A mower's deck is raised by two cranks, one at each side, that must turn as one. This part joins them and turns on a fixed rod between the side walls.

Distances are from the machine's middle.

- Wall inner faces: ±280 mm. The rod is 15.94 mm across and runs from wall to wall.
- Bearings: two flanged bronze bushes, 16 mm bore, 20 mm outside, 16 mm long including a flange 24 × 2 mm.
- Cranks: 8 mm steel plates from 248 to 256 mm on each side, bored to suit this part and fixed to it for good.
- Torque: if one actuator does all the work, 1,500 N at 63 mm, or up to 95 N·m, passes between the cranks.
- Slow, occasional movement, in dust and wet.
- 1,200 a year.

Torque has to pass around a rod, so the natural shape is a tube. It is sawn from 25 × 4 mm tube of S235, which welds to the crank plates. The 17 mm bore clears the 16 mm rod along its whole length.

At 95 N·m the shear stress is 95,000 × 12.5 / 30,150 = 39 MPa. Stiffness matters more: over 504 mm between the cranks the tube twists about 1.1°, so the two sides of the deck stay nearly level even on one actuator.

The tube is 554 mm long. With both 2 mm flanges that makes 558 mm, which leaves 1 mm at each wall.

Each end has a 20 mm seat, 16 mm deep, for its bush. The seats lie outboard of the cranks, so their thinner 2.5 mm wall carries no torque. They are reamed after welding, which would otherwise pull them out of line.

The part in CadQuery (millimetres):

```python
"""Lift shaft."""

import math
import cadquery as cq

SIDES = (-1, 1)  # left, right
TUBE_D = 25
TUBE_WALL = 4
TUBE_HALF = 277
SHAFT_BUSH = (16, 20, 16, 24, 2)


def tan(angle):
    return math.tan(math.radians(angle))


shaft = (
    cq.Workplane("XY")
    .circle(TUBE_D / 2)
    .circle(TUBE_D / 2 - TUBE_WALL)
    .extrude(TUBE_HALF, both=True)
)
seat, drill, deep = SHAFT_BUSH[1] / 2, (SHAFT_BUSH[1] - 0.5) / 2, SHAFT_BUSH[2]
for s in SIDES:  # seats of the bushes, which end in the drill's cone
    points = [(0, 0), (seat, 0), (seat, deep), (drill, deep), (0, deep + drill * tan(31))]
    shaft = shaft.cut(
        cq.Workplane("XZ")
        .polyline([(r, s * (TUBE_HALF - z)) for r, z in points])
        .close()
        .revolve(360, (0, 0, 0), (0, 1, 0))
    )

result = shaft
```
